Service staff pull a 25 kg electrical unit out of its rack by two upright handles on its front plate, and may hang its whole weight, 250 N, on one of them.

What the handle must meet:
- Two M5 screws from behind, 88 mm apart. They are 10 mm long and pass 3.2 mm of sheet first.
- When the cabinet's door is shut or swung, its lock's cam passes 34 mm in front of the plate. The handle must stay behind that. The cam's screw comes 1.5 mm closer, but stays 8 mm to the side of the handle's centre line.
- Four fingers must fit.
- It is touched often, in a dry room, and should not wear through to bare metal.
- 18,000 a year.

A bent rod is the cheapest handle that takes a screw in each end. I choose 8 mm mild steel, S235. With 250 N in the middle of an 88 mm span the moment is 5.5 N·m, which gives 109 MPa against 235. A 6 mm rod would leave only 0.5 mm of wall round an M5 thread; here it is 1.5 mm.

The grip's centre line stands 28 mm out, so the handle ends at 32 mm, 2 mm behind the cam's path, and passes 4 mm beside its screw. Inside it, 80 x 24 mm is free for the fingers.

The bends have a 12 mm radius on the centre line, so 8 mm inside, one rod diameter. That leaves 16 mm of straight leg for a hole 11.5 mm deep, threaded for 9 mm. The screws reach 6.8 mm in. Chrome plating stands up to the handling.

The part in OpenSCAD (millimetres):

```openscad
// Module handle.

$fn = 96;

HANDLE_SPAN = 88;
HANDLE_OUT = 28;
HANDLE_D = 8;
HANDLE_R = 12;
HANDLE_TAP = 9;

eps = 0.01;
x = HANDLE_SPAN / 2;

module holes(points, d, depth) {
    for (p = points)
        translate([p[0], -eps, p[1]])
            rotate([-90, 0, 0])
                cylinder(d = d, h = depth + eps);
}

// One leg with its bend into the grip
module leg() {
    translate([x, 0, 0])
        rotate([-90, 0, 0])
            cylinder(d = HANDLE_D, h = HANDLE_OUT - HANDLE_R + eps);
    translate([x - HANDLE_R, HANDLE_OUT - HANDLE_R, 0])
        rotate_extrude(angle = 90)
            translate([HANDLE_R, 0])
                circle(d = HANDLE_D);
}

module grip() {
    length = HANDLE_SPAN - 2 * HANDLE_R + 2 * eps;
    translate([-length / 2, HANDLE_OUT, 0])
        rotate([0, 90, 0])
            cylinder(d = HANDLE_D, h = length);
}

difference() {
    union() {
        leg();
        mirror([1, 0, 0]) leg();
        grip();
    }
    holes([[-x, 0], [x, 0]], 5, HANDLE_TAP);
    holes([[-x, 0], [x, 0]], 4.2, HANDLE_TAP + 2.5);
}
```
